The tool of a manipulator turns on this upright shaft. Levels are below the housing's top face. Two opposed taper roller bearings of 45 mm bore have the backs of their inner rings at 22.25 and 123.75, and an M45 × 1.5 lock nut above sets their preload. A seal runs on 55 mm at 134 to 142, and a clamped stop arm grips 55 mm at 166 to 181. The tool's hub screws on from below with M45 × 1.5, its top face at 183 and its thread ending at 210. An M8 screw locks it at 196. An air union with an M27 × 2 stem, 12 long, seats on the upper end at level 8, and its three hoses leave downward through the middle. The pull is about 2.1 kN, and a hard stop bends the shaft with 1.6 kN m at the hub. 60 a year.

The weakest place is the thread relief just inside the hub's top, 42.7 outside and 25 inside. There 1.6 kN m gives 1.6 × 10⁶ / 6,745 = 237 MPa, next to a thread. That is too near the yield of plain structural steel, so I use 42CrMo4, turned from bar, with ground seats and zinc plating.

The shaft is 200 long. One 55 mm land serves four neighbours: its upper end is the lower bearing's shoulder, its lower end stops the hub, and seal and stop arm sit between. The lower seat is 45.02 for a firm fit. The upper is 45.01, so that the nut can still draw its ring along. Between them the shaft drops to 44.8, to let the lower ring pass.

A 25 mm bore takes the hoses, opened at the top for the M27 thread. One 9 mm cross hole receives the lock screw's tip, so the hub can't unscrew. Drilled beforehand, it would meet the screw only by chance: the thread may stop the hub at any angle, and the hole forgives just 0.5 mm, or 1.3°, to either side. So the shaft is made without it. Before the bearings go on, the hub is tightened against the land, the place is marked through the hub's M8 thread, and the hole is drilled through that one wall with the hub off again, and deburred inside, where the hoses pass; the two then stay a pair. Shaft and hub get their plating and paint first, with the hub's thread and top face masked from the paint: 1.3° is only 1.5 × 1.3 / 360 = 0.005 mm of the thread's advance, and a later coat on the faces that meet, or paint squeezed out from between them, would use that up. The bare hole, thread and face are greased. The model below shows the shaft before this drilling.

The model, in build123d:

```python
"""Tool spindle."""

from build123d import *

PRESS = 0.02
CONE_PRESS = 0.01
SEAT_RELIEF = 0.2
BEARING_30209 = dict(bore=45, od=85, t=20.75, b=19, c=16, roller=9.4, count=19, angle=14.931, lean=13.06, apex=-129.426, s=143.826)
UNION_STEM = 25
TOOL_CUPS = (-103, -43)
TOOL_CONES = (TOOL_CUPS[0] - BEARING_30209["t"], TOOL_CUPS[1] + BEARING_30209["t"])
YOKE_TOP = -183
TOOL_SPINDLE = dict(outer=[(45, -208, YOKE_TOP - 4.15), (42.7, YOKE_TOP - 4.15, YOKE_TOP), (55, YOKE_TOP, TOOL_CONES[0]), (45 + PRESS, TOOL_CONES[0], TOOL_CUPS[0]), (45 - SEAT_RELIEF, *TOOL_CUPS),
                           (45 + CONE_PRESS, TOOL_CUPS[1], -27.15), (42.7, -27.15, -23), (45, -23, -8)], inner=[(UNION_STEM, -208, -8)], edge=1)
LOW = (Align.CENTER, Align.CENTER, Align.MIN)


def outline(points, mode=Mode.ADD):
    """A polygon in the open sketch; a third number rounds that corner."""
    area = sum(a[0] * b[1] - a[1] * b[0] for a, b in zip(points, points[1:] + points[:1]))
    face = Face(Wire.make_polygon([p[:2] for p in (points if area > 0 else points[::-1])]))
    for p in points:
        if len(p) > 2:
            face = face.fillet_2d(p[2], [face.vertices().sort_by_distance((*p[:2], 0))[0]])
    add(face, mode=mode)


def peg(d, at, way, length, mode=Mode.ADD):
    with Locations(Plane(at, z_dir=way)):
        Cylinder(d / 2, length, align=LOW, mode=mode)


def bore(d, at, way, depth):
    peg(d, at, way, depth, Mode.SUBTRACT)


def contour(steps, side, edge):
    """Points (r, z) along stepped diameters, with each outer corner chamfered but those of a hole through a web; side is 1 outside and -1 in a bore."""
    points = []
    for k, (d, z0, z1) in enumerate(steps):
        low, high = (min(edge, side * (d - steps[j][0]) / 2) * (steps[j][0] < 2 * d) if 0 <= j < len(steps) else edge for j in (k - 1, k + 1))
        points += [(d / 2 - side * low, z0), (d / 2, z0 + low)] if low > 0 else [(d / 2, z0)]
        points += [(d / 2, z1 - high), (d / 2 - side * high, z1)] if high > 0 else [(d / 2, z1)]
    return [p for k, p in enumerate(points) if k == 0 or p != points[k - 1]]


def turned(outer, inner, edge):
    inside = contour(inner, -1, edge) if inner else [(0, outer[0][1]), (0, outer[-1][2])]
    with BuildPart() as piece:
        with BuildSketch(Plane.XZ):
            outline(contour(outer, 1, edge) + inside[::-1])
        revolve(axis=Axis.Z)
    return piece.part


TOOL_UNION_SEAT = -8
TOOL_UNION_THREAD = 27
TOOL_UNION_DEPTH = 16

with BuildPart() as piece:
    add(turned(**TOOL_SPINDLE))  # M45 x 1.5 at both ends
    # the 9 mm hole for the hub's lock screw is drilled at assembly, where the tightened hub puts it
    bore(TOOL_UNION_THREAD, (0, 0, TOOL_UNION_SEAT), (0, 0, -1), TOOL_UNION_DEPTH)  # M27 x 2 for the union's stem

result = piece.part
```
